For the last member of a robotic finger, which touches things and lands on the palm's cover when the hand shuts. 1,200 a year.

Datum: its hinge; y toward the nose, x toward the back of the hand.
- Hinge: a bush with a 9.5 mm flange is clamped to one face by an M2.5 screw that reaches 4.7 into this part.
- Drive: a link on the other face, on an M2 shoulder screw at (4, −4.5), its thread reaching 4.7 in.
- Reach: at least 28 mm past the hinge.
- Force: 6.5 N at a point 26 from the hinge, with the servo stalled.
- Travel: −9° to 51° relative to the neighbouring member. A stop on that member, a hexagon nut 4 across flats and 4.6 across corners, stands 10 behind the hinge in this part's layer. It must be clear throughout the travel but catch the part if it is forced further back.

The contact force sets the link's load: 6.5 × 26 mm over a lever of 6.0 mm is 28 N. A thread in acrylic can take that, so both screws are tapped into one plate of 4.5 mm sheet, M2.5 at the hinge and M2 at the link, with no nuts to stand in the way. It is laser-cut, and the threads are made in a jig.

The nose is 31 mm from the hinge and almost fully rounded. The palm side is a shallow curve of 36 mm radius, so it touches an object without a corner.

Behind the hinge the heel is an arc of 3.3 mm round the link's hole, which leaves about 2.2 mm of wall. It sweeps 9.2 mm from the hinge, while the stop reaches in to 8 with a flat and to 7.7 with a corner. The heel clears the stop at −9° and lands on it between −16° and −20°, depending on how the nut is turned.

The model, in CadQuery:

```python
"""Fingertip."""

import math
import cadquery as cq

SHEET = 4.5  # black cast acrylic
M2, M2_5 = 2, 2.5
TIP_L = 31
TIP_LINK = (4, -4.5)
TIP = [(-6.5, -3.5, 5), (8.3, -9.8, 3.3), (5.8, 4, 30), (3.8, 14, 40), (4.5, TIP_L, 4.3), (-4.8, TIP_L, 4.5), (-9.8, 13, 36)]


def outline(corners):
    """A closed polygon, each corner (x, y, radius) rounded by a tangent arc."""
    sketch = cq.Workplane("XY")
    points = [cq.Vector(x, y) for x, y, _ in corners]
    for i, (_, _, radius) in enumerate(corners):
        corner = points[i]
        back = (points[i - 1] - corner).normalized()
        ahead = (points[(i + 1) % len(points)] - corner).normalized()
        half = back.getAngle(ahead) / 2
        setback = radius / math.tan(half)
        start, end = corner + back * setback, corner + ahead * setback
        middle = corner + (back + ahead).normalized() * (radius / math.sin(half) - radius)
        sketch = sketch.moveTo(start.x, start.y) if i == 0 else sketch.lineTo(start.x, start.y)
        sketch = sketch.threePointArc((middle.x, middle.y), (end.x, end.y))
    return sketch.close()


result = (
    outline(TIP).extrude(SHEET)
    .faces(">Z").workplane(origin=(0, 0, 0))
    .pushPoints([(0, 0)]).hole(M2_5)
    .pushPoints([TIP_LINK]).hole(M2)
)
```
